- The skeleton of a drone's tilting camera head.
- Datum: the head's centre on the tilt axis; x to port, z up.
- Five units bolt on from behind, 16.5 mm ahead of the axis, each with two M2 screws. Lens barrels pass through: 40 mm at (−21, 25), 20 at (39, 34), 14 at (40, 1), 26 at (27, −36), 18 at (−32, −40). In the same order, the screws sit at plus and minus (18, 19), (7, −11), (4, −10.5), (12, −12) and (9, −9) from the lens.
- A processor bolts on behind (−13, −12), with M2 screws 19 mm to either side.
- Tilt motor: face at x = 55, four M2.5 on a 20 mm circle.
- Bearing housing: face at x = −55, 19 mm spigot, three M2.5 on a 28 mm circle.
- Front cover: M2 screws at (−5, −33), (−3, −52), (48, −20), (18, 51).
- The units weigh 254 g. The front cover carries the rear cover, the windows, a fan and a trim weight, and hangs about 210 g more on the web. Landings reach 20 g.
- All lenses must look the same way. 50 a year.

Lenses that must look the same way should share one flat face, so all units bolt to a single web. It is laser-cut from 1.5 mm 5052-H32, and every barrel hole and screw hole is cut in the same pass. The barrel holes have 0.6 mm of play, so the flat face aligns the units, not the holes.

Two ears are folded back to x = ±55 to take the motor and the bearing housing. 5052 takes the 1.5 mm inside radius without cracking. The ears are 34 mm high and end in an arc round the tilt axis.

The web is 114 mm high with its corners cut off at 14 mm. At 20 g the units and all that hangs on the front cover, about 464 g together, pull with 91 N, shared by both ears.

The model, in build123d:

```python
"""Sensor frame."""

import math
from build123d import *

CLEAR = {2: 2.4, 2.5: 2.9, 3: 3.4, 4: 4.2, 6: 6.4}
TILT_MOTOR, TILT_PCD, TILT_BORE = (40, 18), 20, 10.1
YOKE_IN = 73
IDLER_BEARING = (10, 19, 5)  # 6800
IDLER_PCD = 28
FACE_SCREWS = [(-5, -33), (-3, -52), (48, -20)]
FRAME_SCREW = (18, 51)
FRAME_Y, FRAME_T, FRAME_BEND, FRAME_EAR_R, FRAME_H, FRAME_CORNER = -18, 1.5, 1.5, 17, 57, 14
FRAME_X = YOKE_IN - TILT_MOTOR[1]
SENSORS = {  # place on the face, window, lens barrel, body, place of one of its two screws
    "Zoom camera": ((-21, 25), 46, 40, (46, 48, 56), (18, 19)),
    "Wide camera": ((39, 34), 32, 20, (24, 28, 22), (-7, 11)),
    "Rangefinder": ((40, 1), 26, 14, (18, 28, 50), (-4, 10.5)),
    "Thermal camera": ((27, -36), 40, 26, (30, 30, 42), (12, -12)),
    "Infrared lamp": ((-32, -40), 30, 18, (24, 24, 20), (-9, 9))}
PROCESSOR_AT = (-13, -12)
PROCESSOR_SCREW = (19, 0)


def outline(points, plane=Plane.XY):
    """A polygon whose corners (x, y, size) are rounded or chamfered."""
    with BuildSketch(plane) as sketch:
        Polygon(*[p[:2] for p in points], align=None)
        for x, y, *size in points:
            if size and size[0]:
                corner = sketch.vertices().sort_by_distance((x, y, 0))[0]
                fillet(corner, size[0]) if size[0] > 0 else chamfer(corner, -size[0])
    return sketch.sketch


def both_sides(half):
    return [*half, *[(-x, *rest) for x, *rest in reversed(half)]]


def polar(radius, angle):
    return radius * math.cos(math.radians(angle)), radius * math.sin(math.radians(angle))


def circle_of(count, diameter, start=0):
    return [polar(diameter / 2, start + 360 * k / count) for k in range(count)]


def punch(d, points):
    with Locations(*points):
        Circle(d / 2, mode=Mode.SUBTRACT)


TILT_SCREWS = circle_of(4, TILT_PCD, 45)
IDLER_SCREWS = circle_of(3, IDLER_PCD, 180)


def on_side(side, x):
    """z points outward along the tilt axis, y up."""
    return Plane((side * x, 0, 0), x_dir=(0, side, 0), z_dir=(side, 0, 0)).location


def on_face(x, z, y):
    """z points forward, y up."""
    return Plane((x, y, z), x_dir=(1, 0, 0), z_dir=(0, -1, 0)).location


def sensor_screws(at, screw):
    return [(at[0] + s * screw[0], at[1] + s * screw[1]) for s in (1, -1)]


WEB_X = FRAME_X - FRAME_T - FRAME_BEND
UNIT_SCREWS = [p for at, *_, screw in SENSORS.values() for p in sensor_screws(at, screw)] + sensor_screws(PROCESSOR_AT, PROCESSOR_SCREW)


def frame_web():
    with BuildSketch() as web:
        add(outline(both_sides([(WEB_X, -FRAME_H, -FRAME_CORNER), (WEB_X, FRAME_H, -FRAME_CORNER)])))
        for at, window, barrel, size, screw in SENSORS.values():
            punch(barrel + 0.6, [at])
        punch(CLEAR[2], [*UNIT_SCREWS, *FACE_SCREWS, FRAME_SCREW])
    return web.sketch


def frame_ear(side):
    """Seen from outside; the port ear takes the motor, the starboard ear the idler."""
    root = FRAME_Y + FRAME_T + FRAME_BEND
    with BuildSketch() as ear:
        Circle(FRAME_EAR_R)
        split(bisect_by=Plane.YZ, keep=Keep.TOP if side > 0 else Keep.BOTTOM)
        Polygon((0, -FRAME_EAR_R), (0, FRAME_EAR_R), (side * root, FRAME_EAR_R), (side * root, -FRAME_EAR_R), align=None)
        punch(TILT_BORE if side > 0 else IDLER_BEARING[1] + 0.2, [(0, 0)])
        punch(CLEAR[2.5], TILT_SCREWS if side > 0 else IDLER_SCREWS)
    return ear.sketch


root, inner = FRAME_Y + FRAME_T + FRAME_BEND, FRAME_X - FRAME_T
with BuildPart() as frame:
    extrude(on_face(0, 0, FRAME_Y) * frame_web(), -FRAME_T)
    for side in (1, -1):
        bend = [(WEB_X - 0.5, FRAME_Y), (FRAME_X, FRAME_Y, FRAME_T + FRAME_BEND), (FRAME_X, root + 0.5), (inner, root + 0.5), (inner, FRAME_Y + FRAME_T, FRAME_BEND), (WEB_X - 0.5, FRAME_Y + FRAME_T)]
        extrude(outline([(side * x, *rest) for x, *rest in bend]), FRAME_EAR_R, both=True)
        extrude(on_side(side, FRAME_X) * frame_ear(side), -FRAME_T)

result = frame.part
```
